Please design the rear wall of the control console on a tiller, the side that faces the operator.

All positions are from the middle of its top edge, seen with left as the machine's left. The 60 mm square column stands against its front face, centred, and ends 208 mm down; the console reaches 246 mm down. The console's side walls start just outside the column, widen to 148 mm either side at 111 mm down, then run straight up. They and the top plate, all 60 mm deep, meet this wall's edges.

Two handlebar brackets, 6 mm thick, join its rear face edge-on at 70 mm left and right, from 3 to 91 mm down. The operator may push or pull 300 N on the bar.

It carries a standard 22 mm warning lamp 110 left, 83 down. Cables in 8 mm grommets pass at 106 right, 53 down, and on the centreline, 58 down. Indoor dust and splashes; 60 a year.

The wall is one side of a closed box, and that is what makes thin sheet enough. The handlebar brackets push on it across 88 mm of height, and the side walls and top plate, welded along its edges, keep it from bending like a loose panel. I use 2 mm DC01, laser cut and left flat; it needs no folds, since its neighbours supply the depth.

The outline is 296 wide at the top and tapers to 64 at the foot. That is 2 mm wider than the column on each side, and the step gives the weld a place to lie. The lowest 38 mm laps the column.

The lamp's hole is 22.3 mm, the standard panel size. The two cable holes are 8 mm, to suit the grommets. All holes are cut with the outline, so their positions need no marking out.

The part in build123d (millimetres):

```python
"""Console back."""

from build123d import *

PANEL_HOLE = 22.3
GROMMETS = {  # hole, bore, wall
    "Column grommet": (10, 4.5, 3),
    "Conduit grommet": (32, 25.5, 2),
    "Harness grommet": (24, 13, 3),
    "Lead grommet": (8, 4.5, 2),
    "Hose grommet": (22, 13, 5),
}
SHEET = 2
COLUMN = 60
THROTTLE_LEAD = (-106, 1005)
CONSOLE_HALF, CONSOLE_LOW, CONSOLE_KNEE, CONSOLE_TOP = 148, 812, 947, 1058
BELLY_Z = 1000
OVERLOAD_LAMP = (110, 975)


def outline(*points, datum=(0, 0)):
    """A polygon through (x, y); a third number rounds that corner."""
    spots = [Vector(p[0] - datum[0], p[1] - datum[1]) for p in points]
    with BuildSketch() as sketch:
        with BuildLine():
            Polyline(*spots, close=True)
        make_face()
        for point, spot in zip(points, spots):
            if len(point) > 2:
                fillet(sketch.vertices().sort_by_distance(spot)[0], point[2])
    return sketch.sketch


def holes(d, *points, datum=(0, 0)):
    """Holes right through, along Z."""
    with Locations(*[(p[0] - datum[0], p[1] - datum[1]) for p in points]):
        Hole(d / 2)


def slab_of(shape, t, mode=Mode.ADD):
    """Extrudes a sketch t thick, half to each side."""
    extrude(shape, t / 2, both=True, mode=mode)


def console_outline():
    return outline((-COLUMN / 2 - 2, CONSOLE_LOW), (COLUMN / 2 + 2, CONSOLE_LOW), (CONSOLE_HALF, CONSOLE_KNEE, 5), (CONSOLE_HALF, CONSOLE_TOP, 2), (-CONSOLE_HALF, CONSOLE_TOP, 2), (-CONSOLE_HALF, CONSOLE_KNEE, 5), datum=(0, CONSOLE_TOP))


with BuildPart() as p:
    slab_of(console_outline(), SHEET)
    holes(PANEL_HOLE, OVERLOAD_LAMP, datum=(0, CONSOLE_TOP))
    holes(GROMMETS["Lead grommet"][0], THROTTLE_LEAD, (0, BELLY_Z), datum=(0, CONSOLE_TOP))

result = p.part
```
